We need the piece of a hopping quilting foot that presses the cloth and lets the user see the stitch and the limits of the widest zigzag. Take the rod's axis as x = y = 0 (x right, y back) and the cloth as z = 0. The needle, 0.9 mm thick, comes down at x = −11.1, y = −10.5 and swings 7 mm along x. The 4 mm rod ends at z = 1.3 and is cross-drilled along y at z = 5.1 for a 1.5 × 10 mm spring pin. The piece rises 8.7 mm until it meets a fixed lug at z = 17. Fixed rails, 5.15 mm apart and centred at y = 8, run from z = 17 up to a pocket end at z = 30.2 and must keep it from turning. The pocket narrows from 2.5 mm to 2.25 mm, front to back, at its end. Left of x = −9, stay in front of y = −1; behind y = 5, stay right of x = −3.1, where a fixed wall hangs beside the raised piece. A thumb may push the toe up with 30 N. Yearly need: 100,000.

The user has to see through it and push on it, so it is moulded in clear polycarbonate, in a polished tool. The toe is 2.3 mm thick with a 0.8 mm rounded lower edge that glides over seams. Its opening, 10.4 × 3.8 mm at the narrowest, leaves the needle 1.25 mm at the ends of the zigzag. Two shallow grooves, 7.4 mm apart, mark the widest stitch.

A neck 2.8 mm deep at the hub, stiffened by a rib along its left flank, carries the push to the hub. The hub starts at z = 1.3, clear of the cloth, and ends at z = 8.3, which gives the 8.7 mm of travel. Its socket is 0.01 mm tight on the rod. The pin's hole is 1.6 mm wide, so the pin grips the steel and doesn't strain the plastic, and it runs out through the heel so that a punch can reach the pin.

The guide post is 5 mm wide. It stands 4 mm inside the rails at rest and stops 0.5 mm short of the pocket's end when raised.

The part in CadQuery (millimetres):

```python
"""Sole."""

import cadquery as cq
from math import hypot, radians, tan

DRAFT = 0.5
ROOT_R, EDGE_R, CORNER_R = 0.25, 0.4, 0.8
LEAD_IN = 0.2
BAR_Y, SEAT_X = 4.3, -12
NEEDLE_AHEAD, NEEDLE_ASIDE = 14.8, 0.9  # the needle's middle position from the centre of the machine's presser bar and from that bar's flat
TOE_X, TOE_Y = SEAT_X + NEEDLE_ASIDE, BAR_Y - NEEDLE_AHEAD
TOE_W, TOE_T, TOE_SPAN, TOE_BOW, GLIDE_R = 9.4, 2.3, 7.4, 0.5, 0.8
EYE_L, EYE_W = 10.4, 3.8
DISH_W = 4.6
TICK_W, TICK_DEPTH = 0.6, 0.2
HUB_R, HUB_Z, HUB_H = 5, 1.3, 7
SOCKET_GRIP = 0.01  # a light press fit, right through the hub
LEDGE_Y, LEDGE_DROP = -3.4, 1.2
NECK_ANGLE, NECK_START, NECK_RUN = 53, -9, 4  # the neck climbs to the hub along this bearing
NECK_LEFT = (-13.6, -6.5), (-2, 1)
NECK_RIGHT = (-3.8, -10), (1, -3.2)
NECK_T, NECK_R = 2.8, 4  # its depth at the hub, and its blends into the toe
RIB_BEARING, RIB_SLOPE, RIB_FLANK = 33, 20, 60
RIB_W, CREST_R, RIB_R = 1.8, 0.6, 1
MARK_D, MARK_AT = 1.2, (-4.4, -5.6, 3.1)  # flat for an ejector pin
HEEL_W, HEEL_L, HEEL_Z, HEEL_H = 6, 9.4, 3.3, 4.2
POST_W, POST_T, POST_Y = 5, 1.8, 8
POST_TOP = 21  # inside the pocket
HUB_TOP = HUB_Z + HUB_H
ROD_D = 4
PIN_Z = 5.1
PIN_SEAT_D = 1.6  # the pin grips in the rod; its ends spring out to this size and don't strain the hub
PIN_MOUTH_D = 2
FAR = 50  # beyond the product


def nearest(part, *point):
    """Select the part's edge that passes nearest to a point."""
    target = cq.Vertex.makeVertex(*point)
    return part.edges().sort(lambda e: e.distance(target))[0]


def joins_hub(edge):
    """Whether an edge runs where the neck or the rib meets the hub's drafted wall."""
    centre = edge.Center()
    return (
        0 < centre.z < HUB_TOP - EDGE_R
        and centre.x < HUB_R / 2
        and all(
            abs(hypot(p.x, p.y) + (p.z + 1) * tan(radians(DRAFT)) - HUB_R) < 0.001
            for p in (edge.startPoint(), edge.endPoint())
        )
    )


def ramp(low, high):
    """All that lies under a level at the toe, a level at the hub and the neck's climb between them."""
    side = (
        cq.Sketch()
        .polygon([(-FAR, -FAR), (FAR, -FAR), (FAR, high), (NECK_START + NECK_RUN, high),
                  (NECK_START, low), (-FAR, low), (-FAR, -FAR)])
        .vertices(cq.selectors.BoxSelector((NECK_START - 1, low - 1, -1), (0, high + 1, 1)))
        .fillet(NECK_R)
    )
    return (
        cq.Workplane("XZ")
        .placeSketch(side)
        .extrude(FAR, both=True)
        .rotate((0, 0, 0), (0, 0, 1), NECK_ANGLE)
    )


def pin_hole():
    """Countersunk at the front, and open at the heel so that a punch can drive the pin out."""
    return (
        cq.Workplane("XY", origin=(0, 0, PIN_Z))
        .polyline([(0, -FAR), (PIN_MOUTH_D / 2, -FAR), (PIN_MOUTH_D / 2, -HUB_R), (PIN_SEAT_D / 2, EDGE_R - HUB_R),
                   (PIN_SEAT_D / 2, HEEL_L + 1), (0, HEEL_L + 1)])
        .close()
        .revolve(360, (0, 0, 0), (0, 1, 0))
    )


def bow_slot(width, z=0):
    """Outline of a round-ended slot along the toe's bow."""
    half = TOE_SPAN / 2
    radius = (half**2 + TOE_BOW**2) / (2 * TOE_BOW)
    rise = radius - TOE_BOW
    inner, outer = 1 - width / 2 / radius, 1 + width / 2 / radius
    return (
        cq.Workplane("XY", origin=(TOE_X, TOE_Y + TOE_BOW / 2 - radius, z))
        .moveTo(half * outer, rise * outer)
        .threePointArc((0, radius * outer), (-half * outer, rise * outer))
        .tangentArcPoint((-half * inner, rise * inner), relative=False)
        .threePointArc((0, radius * inner), (half * inner, rise * inner))
        .tangentArcPoint((half * outer, rise * outer), relative=False)
        .close()
    )


# The rib's crest climbs along the neck's left flank, and its front falls away to the neck
section = (
    cq.Sketch()
    .polygon([(-RIB_W, 0), (-RIB_W - HUB_H / tan(radians(RIB_FLANK)), -HUB_H), (HUB_H, -HUB_H), (HUB_H, 0), (-RIB_W, 0)])
    .vertices(cq.selectors.NearestToPointSelector((-RIB_W, 0)))
    .fillet(CREST_R)
)
deck = (
    cq.Workplane("YZ")
    .placeSketch(section)
    .extrude(2 * TOE_W, both=True)
    .rotate((0, 0, 0), (0, 1, 0), -RIB_SLOPE)
    .rotate((0, 0, 0), (0, 0, 1), RIB_BEARING)
    .translate((*NECK_LEFT[0], TOE_T))
    .union(ramp(TOE_T, HUB_Z + NECK_T))
)
deck = nearest(deck, *NECK_LEFT[0], TOE_T).fillet(RIB_R)

heel = (
    cq.Workplane("XY", origin=(0, HEEL_L / 2, HEEL_Z))
    .placeSketch(cq.Sketch().rect(HEEL_W, HEEL_L).vertices(">Y").fillet(CORNER_R))
    .extrude(HEEL_H, taper=DRAFT)
    .edges("<Z").fillet(EDGE_R)
    .edges(">Z").fillet(ROOT_R / 2)
)
# Guide post: parallel on its narrow sides, with a lead-in
post = (
    cq.Workplane("YZ", origin=(0, POST_Y, (HEEL_Z + HEEL_H + POST_TOP) / 2))
    .placeSketch(cq.Sketch().trapezoid(POST_T, POST_TOP - HEEL_Z - HEEL_H, 90 - DRAFT))
    .extrude(POST_W / 2, both=True)
)
heel = heel.union(post).edges().filter(lambda e: e.Length() > HEEL_L).fillet(EDGE_R)
heel = nearest(heel, 0, POST_Y, HEEL_Z + HEEL_H).fillet(ROOT_R)
heel = heel.edges(">Z").chamfer(ROOT_R)

# Toe and neck in one outline
plan = (
    cq.Sketch()
    .face(bow_slot(TOE_W).val())
    .polygon([*NECK_RIGHT, *reversed(NECK_LEFT), NECK_RIGHT[0]])
    .clean()
    .vertices(cq.selectors.NearestToPointSelector(NECK_LEFT[0]))
    .fillet(NECK_R)
    .reset()
    .vertices(cq.selectors.NearestToPointSelector(NECK_RIGHT[0]))
    .fillet(NECK_R)
    .reset()
)
sole = (
    cq.Workplane("XY", origin=(0, 0, -1))
    .placeSketch(plan)
    .extrude(HUB_TOP + 1, taper=DRAFT)
    .intersect(deck)
)
sole = nearest(sole, TOE_X, TOE_Y - TOE_W / 2, TOE_T).fillet(EDGE_R)

# Hub, blended into neck and rib; then the underside, rounded to glide
hub = cq.Workplane("XY", origin=(0, 0, -1)).circle(HUB_R).extrude(HUB_TOP + 1, taper=DRAFT)
sole = sole.union(hub).edges().filter(joins_hub).fillet(CORNER_R)
sole = sole.cut(ramp(0, HUB_Z))
sole = nearest(sole, TOE_X, TOE_Y - TOE_W / 2, 0).fillet(GLIDE_R)
sole = sole.edges(">Z").fillet(EDGE_R)
ledge = (
    cq.Workplane("XY", origin=(0, LEDGE_Y - HUB_R, HUB_TOP - LEDGE_DROP))
    .box(2 * HUB_R, HUB_R, HUB_H, centered=(True, False, False))
)
sole = (
    sole.cut(ledge)
    .union(heel)
    .edges(cq.selectors.BoxSelector((-HUB_R, HUB_R / 2, 0), (HUB_R, HUB_R + 1, HUB_TOP), boundingbox=True))
    .fillet(ROOT_R)
)

# Needle opening: straight below like the needle's swing, dished above, rounded for the thread
eye = (
    cq.Workplane("XY", origin=(TOE_X, TOE_Y, GLIDE_R))
    .moveTo((EYE_L - EYE_W) / 2, EYE_W / 2)
    .hLine(EYE_W - EYE_L)
    .tangentArcPoint((0, -EYE_W))
    .hLine(EYE_L - EYE_W)
    .tangentArcPoint((0, EYE_W))
    .close()
)
dish = cq.Solid.makeLoft([eye.val(), bow_slot(DISH_W, TOE_T).val()])
sole = sole.cut(eye.extrude(-GLIDE_R)).cut(cq.Workplane(obj=dish))
sole = sole.newObject(sole.faces("<Z").val().innerWires()).edges().fillet(EDGE_R)

# Guide ticks, just outside the widest stitch
ticks = (
    cq.Workplane("XY", origin=(TOE_X, TOE_Y - TOE_W / 2, TOE_T))
    .rarray(TOE_SPAN, 1, 2, 1)
    .box(TICK_W, TOE_W, 2 * TICK_DEPTH)
)
mark = cq.Workplane("XY", origin=MARK_AT).circle(MARK_D / 2).extrude(TOE_T)
sole = sole.cut(ticks).cut(mark)

# Socket and pin hole
sole = (
    sole.copyWorkplane(cq.Workplane("XY", origin=(0, 0, HUB_TOP)))
    .cskHole(ROD_D - SOCKET_GRIP, ROD_D + 2 * LEAD_IN, 60, HUB_H)
    .cut(pin_hole())
)

result = sole
```
